A chair's height column is hidden by three telescoping covers, and this is the middle one. Heights count from the hub's flat top, on which it may land.

- Lower cover, fixed: its bore narrows from 72 mm at the hub to 64.5 mm at its mouth, 68 mm up.
- Upper cover, which moves with the seat: 55.2 mm in diameter just above a foot flange of 57.2 mm. The flange's top face is 137.5 mm up with the seat at its highest and 57.5 mm up at its lowest.
- Column tube inside: 50.8 mm in diameter, up to 102 mm.

The column must never show between the covers. This one has no drive of its own; the upper cover has to take it along. It carries only its own weight, indoors, in plain view. Make 20,000 a year.

With the seat up, the gap to hide runs from the lower cover's mouth at 68 mm to the upper cover's flange at 137.5 mm. A sleeve 77 mm high closes it and still reaches 6 mm into the lower cover.

An inward lip, 1.5 mm thick with a bore of 55.6 mm, hangs on the upper cover's flange. As the seat sinks the sleeve comes down with it, lands on the hub and lets the flange travel on inside.

The outside tapers from 63.5 mm at the foot to 60 at the top. The foot passes the 64.5 mm mouth with 0.5 mm a side, and just under the lip the bore is 57.6 mm, which clears the 57.2 mm flange. The same taper is the draft for injection moulding. Polypropylene with a 1.2 mm wall is enough for a part that carries only itself.

CAD program (OpenSCAD, mm):

```openscad
// Middle sleeve. Hangs by its lip on the upper sleeve's flange until the hub lifts it.

$fn = 192;

MIDDLE_SLEEVE = [63.5, 60, 77];
UPPER_SLEEVE = [55.2, 54, 65];
SLEEVE_WALL = 1.2;
SLEEVE_LIP = 1.5;

foot = MIDDLE_SLEEVE[0];
top = MIDDLE_SLEEVE[1];
h = MIDDLE_SLEEVE[2];
wall = 2 * SLEEVE_WALL;
lip = UPPER_SLEEVE[0] + 0.4;

// [diameter, z]
profile = [
    [foot - wall, 0],
    [foot, 0],
    [top, h - 0.6],
    [top - 1.2, h],
    [lip, h],
    [lip, h - SLEEVE_LIP],
    [top - wall, h - SLEEVE_LIP],
];

rotate_extrude()
    polygon([for (p = profile) [p[0] / 2, p[1]]]);
```
